- Sits at the tip of a spray tube and feeds a fine mist nozzle.
- Datum: the body's front end, lengths backward.
- Tube: stainless, 12 mm outside, 8 mm bore, joined for good and tight.
- Swirl core: ceramic, 7.9 mm across and 6 mm long, flush with the front end; its rear is a ring with a 6.2 mm bore.
- In front lie a flat seal (7.5 × 12 × 2 mm, squeezed to 1.7 mm) and a 12 mm orifice disc.
- A screw cap, 19 mm outside, holds them. It has an M14 × 1.5 thread, and a 12.1 mm pocket that reaches 1.1 mm behind the front end and should centre the body. Fully tightened, its rim is 19 mm behind the front end.
- Pressure up to 6.5 bar; water with plant treatments.
- The cap is opened by hand for cleaning. 80 a year.

Every feature is round and on one axis, and the thread is opened often, so the body is turned from C360 brass bar. Brass cuts cleanly, resists water and can be silver-brazed to stainless steel.

- **Tube socket.** 12.2 mm across and 8 mm deep. The 0.1 mm gap all round draws in the brazing metal.
- **Shoulder.** The 18 mm rear part ends 19 mm behind the front, where the cap's rim stops. That fixes the seal's squeeze at 0.3 mm, however hard the cap is turned.
- **Thread.** M14 × 1.5 over 8 mm, with a 3 mm relief behind it so that the cap runs home. At 6.5 bar on a 12 mm disc the cap holds only 74 N.
- **Nose.** 11.9 mm across, so it passes the cap's thread and enters the 12.1 mm pocket, which centres it.
- **Core pocket.** 8 mm across and 6 mm deep. The 6.5 mm waterway behind it leaves a ledge for the core.

The model, in CadQuery:

```python
"""Nozzle body.

z runs forward from the rear end, where the tube goes in; the front end, the brief's datum, is at z = 31.
"""

import cadquery as cq

LANCE_SOCKET = 12.2
NOZZLE_D = 18
NOZZLE_NECK = 12
NOZZLE_SOCKET = 8
NOZZLE_THREAD = 14
NOZZLE_RELIEF, NOZZLE_RELIEF_W, NOZZLE_THREAD_L, NOZZLE_NOSE, NOZZLE_NOSE_L, NOZZLE_BORE = 11.8, 3, 11, 11.9, 8, 6.5
NOZZLE_L = NOZZLE_NECK + NOZZLE_THREAD_L + NOZZLE_NOSE_L
CORE_D = 8
CORE_L = 6


def half_section(corners):
    """A turned piece's half section, from (diameter, z) corners."""
    return cq.Workplane("XZ").polyline([(d / 2, z) for d, z in corners]).close()


start, end = NOZZLE_NECK + NOZZLE_RELIEF_W, NOZZLE_NECK + NOZZLE_THREAD_L
body = half_section([
    (LANCE_SOCKET, 0), (NOZZLE_D, 0), (NOZZLE_D, NOZZLE_NECK), (NOZZLE_RELIEF, NOZZLE_NECK),
    (NOZZLE_RELIEF, start), (NOZZLE_THREAD, start), (NOZZLE_THREAD, end - 1),
    (NOZZLE_NOSE, end), (NOZZLE_NOSE, NOZZLE_L - 0.3), (NOZZLE_NOSE - 0.6, NOZZLE_L),
    (CORE_D, NOZZLE_L), (CORE_D, NOZZLE_L - CORE_L), (NOZZLE_BORE, NOZZLE_L - CORE_L),
    (NOZZLE_BORE, NOZZLE_SOCKET), (LANCE_SOCKET, NOZZLE_SOCKET),
]).revolve(360, (0, 0, 0), (0, 1, 0))

result = body
```
